- Joins a robot joint's gear to the link that it turns, inside the output bearing.
- Datum: output face z = 0, z running back into the joint.
- Bearing inner ring: 40 mm bore, z = 6 to 16, width graded within 0.02. It must be clamped.
- In front, a 45 mm clamping flange, 6 mm thick, lies on the hub at z = 6. Flange and link are held by ten M4 on a 32 mm circle, reaching 7.8 mm into the hub, and a 2.5 mm dowel. The link centres on a 20 mm bore, 3 mm beyond z = 0.
- Behind, at z = 20: the gear's 27.2 mm boss, with six M5 on a 20 mm circle (11.6 kN each, reaching 7.4 mm in) and three 3 mm pins on a 22 mm circle, in 3.04 holes. An 11 mm tube passes through the boss and centres 2.5 mm deep in the hub.
- A 12.5 mm slip ring capsule lies on the axis, its back end at z = 17.
- Torque: 70 N m peak, 101 at a brake stop, 143 momentary.
- 2,400 a year.

Two screw circles enter from opposite ends and overlap in depth, with as little as 1.6 mm between an M4 and an M5 thread. The threads need a strong metal, so the hub is turned from 7075-T6. An M5 pulls 11.6 kN over about π × 4.5 × 7.4 = 105 mm² of thread, or 110 MPa.

The bearing seat ends at a 45 mm shoulder at z = 15.97. It is thus 0.03 mm shorter than the ring, so the flange clamps the ring and still lies solid on the hub.

Friction under the gear's boss carries 6 × 11,600 × 0.15 × 0.010 = 104 N m, just above a brake stop. The pins take the other 39 N m of the momentary load. They are tight in the hub, in 2.98 mm holes reamed in one set-up to a position of 0.02, so that any gear's looser holes go over them.

The 12.55 mm bore steps down to 11 at z = 17. That step stops the capsule, and the narrow end centres the tube.

CAD program (CadQuery, mm):

```python
"""Large output hub."""

import math
import cadquery as cq

FIT = 0.03  # play of a pilot, off the shaft
NIP = 0.03  # a roller bearing's seats are this much shorter than its rings: cap and flange clamp them and lie solid on housing and hub
PRESS = 0.02
BOND = 0.05
LEAD_IN = 0.5
PITCHES = {4: 0.7, 5: 0.8}
DRILL_POINT = 118
ROLLER_FRONT = 6
ROLLER_BACK = 16
HUB_BACK = 20
NOSE_L = 3
TUBE_D = 11
BOSS_PIN = 3
BOSS_PIN_DEPTH = 5.2
BOSS_TURN = 60  # degrees to the flexspline's first screw; its first pin lies 30 further round
SLIP_D = 12.5
SLIP_SEAT = 17

ROLLER_BORE = 40
NOSE_D = 20
LINK_SCREW, LINK_CIRCLE = 4, 32
BOSS_D, BOSS_SCREW, BOSS_CIRCLE, PIN_CIRCLE = 27.2, 5, 20, 22  # flexspline's boss: diameter, thread, circle of screws, circle of pins
LINK_DOWEL = 2.5
LINK_DOWEL_DEPTH = 6.5


def drill(plane, circle, start, count, d, depth, pitch=0):
    """Cutters for a circle of blind holes, going in along the plane's normal; tapped if they have a pitch, else reamed."""
    r, mouth = d / 2, -0.3
    drill_r = round(d - (pitch or 0.2), 1) / 2
    drill_depth = depth + (2 * pitch or 0.8)
    point = drill_r / math.tan(math.radians(DRILL_POINT / 2))
    tool = (
        cq.Workplane("XZ")
        .polyline([(0, mouth), (r, mouth), (r, depth), (drill_r, depth), (drill_r, drill_depth), (0, drill_depth + point)])
        .close()
        .revolve(360, (0, 0, 0), (0, 1, 0))
        .val()
    )
    return (
        cq.Workplane(plane)
        .polarArray(circle / 2, start, 360, count)
        .eachpoint(lambda place: tool.moved(place), useLocalCoordinates=True)
    )


nose, seat, capsule, shoulder = (NOSE_D - FIT) / 2, ROLLER_BORE / 2, (SLIP_D + BOND) / 2, ROLLER_BACK - NIP
rim, rim_back = seat + 2.5, HUB_BACK - 0.5
edge, root = 0.3, 0.4  # small chamfers, and the fillet at the bearing's shoulder

hub = (
    cq.Workplane("XZ")
    .moveTo(capsule, edge - NOSE_L)
    .lineTo(capsule + edge, -NOSE_L)
    .lineTo(nose - LEAD_IN, -NOSE_L)
    .lineTo(nose, LEAD_IN - NOSE_L)
    .lineTo(nose, ROLLER_FRONT)
    .lineTo(seat - LEAD_IN, ROLLER_FRONT)
    .lineTo(seat, ROLLER_FRONT + LEAD_IN)
    .lineTo(seat, shoulder - root)
    .tangentArcPoint((seat + root, shoulder), relative=False)
    .lineTo(rim, shoulder)
    .lineTo(rim, rim_back - edge)
    .lineTo(rim - edge, rim_back)
    .lineTo(BOSS_D / 2, rim_back)
    .lineTo(BOSS_D / 2, HUB_BACK)
    .lineTo(TUBE_D / 2 + edge, HUB_BACK)
    .lineTo(TUBE_D / 2, HUB_BACK - edge)
    .lineTo(TUBE_D / 2, SLIP_SEAT)
    .lineTo(capsule, SLIP_SEAT)
    .close()
    .revolve(360, (0, 0, 0), (0, 1, 0))
)

front = cq.Plane((0, 0, ROLLER_FRONT), (1, 0, 0), (0, 0, 1))
back = cq.Plane((0, 0, HUB_BACK), (1, 0, 0), (0, 0, -1))  # seen from behind, angles run the other way

link_screws = drill(front, LINK_CIRCLE, 18, 10, LINK_SCREW, 8.9, PITCHES[LINK_SCREW])
# Tight in flange and hub, which so stay together until the link is screwed on.
dowel = drill(front, LINK_CIRCLE, 0, 1, LINK_DOWEL - PRESS, LINK_DOWEL_DEPTH)
flexspline_screws = drill(back, BOSS_CIRCLE, -BOSS_TURN, 6, BOSS_SCREW, 8.7, PITCHES[BOSS_SCREW])
flexspline_pins = drill(back, PIN_CIRCLE, -(BOSS_TURN + 30), 3, BOSS_PIN - PRESS, BOSS_PIN_DEPTH)

result = hub.cut(link_screws).cut(dowel).cut(flexspline_screws).cut(flexspline_pins)
```
